- Top cover over two film-stretching gears on a swinging frame. It also ties together the upper ends of the two roller axles.
- Datum: the frame's hinge axis, with distances along the frame.
- Axles: M12 ends, at 60 and 170 mm. Their spacing sets the gears' mesh.
- Gears: 46 mm tip radius at 60 mm, 72 mm at 170 mm. They turn 2 mm below the lid.
- A hinge bolt's head, 18 mm across flats, lies 7 mm below the lid at the datum.
- A side wall of 2 mm sheet hangs from the lid's edge, round the gears.
- A 12 mm spring peg stands on the lid, 80 mm along and 35 mm to one side. The spring pulls it with 260 N, 33 mm up.
- Rain, dust, loose film. 300 a year.

This cover works as a frame member, so I make it 3 mm S355 where a plain guard could be thinner. It is laser cut, then welded to the side wall and the peg and painted.

Two 12.3 mm holes, 110 mm apart, take the axle ends. Cutting both in one laser pass holds the gears' centre distance.

The outline is a nose of 82 mm radius round the large gear, with straight flanks that close in at 12° toward the hinge. That nearly follows the line that touches both gears. Inside the 2 mm wall, 8 mm is left round the large gear and 11 mm beside the small one.

The tail ends 20 mm past the hinge axis and covers the hinge bolt's head. It is 87 mm wide there. At the peg the lid reaches about 65 mm to each side, so the peg's foot stands well inside the edge. There is no hole over the hinge, since the bolt ends below the lid.

The part in CadQuery (millimetres):

```python
"""Gear lid."""

from math import cos, radians, sin, tan
import cadquery as cq

SHEET = 3
MODULE = 4
SLOW_TEETH = 34
FAST_TEETH = 21
FAST_ARM = 60
ROLLER_ARMS = (FAST_ARM + MODULE * (SLOW_TEETH + FAST_TEETH) / 2, FAST_ARM)
GEAR_GUARD_R, GEAR_GUARD_TAIL, GEAR_GUARD_TAPER = 82, 20, 12


def guard_edge(r):
    """The gear guard's outline at radius r round the slow roller: tail, tangent point, nose."""
    taper, centre = radians(GEAR_GUARD_TAPER), -ROLLER_ARMS[0]
    touch_x, touch_y = centre + r * sin(taper), r * cos(taper)
    tail_y = touch_y - (GEAR_GUARD_TAIL - touch_x) * tan(taper)
    return (
        cq.Workplane("XY")
        .moveTo(GEAR_GUARD_TAIL, tail_y)
        .lineTo(touch_x, touch_y)
        .threePointArc((centre - r, 0), (touch_x, -touch_y))
        .lineTo(GEAR_GUARD_TAIL, -tail_y)
        .close()
    )


t = SHEET
r = GEAR_GUARD_R
holes = [(x, 12.3) for x in ROLLER_ARMS]

part = guard_edge(r).extrude(t)
for x, d in holes:
    part = part.cut(cq.Workplane("XY").center(-x, 0).circle(d / 2).extrude(t))

result = part
```
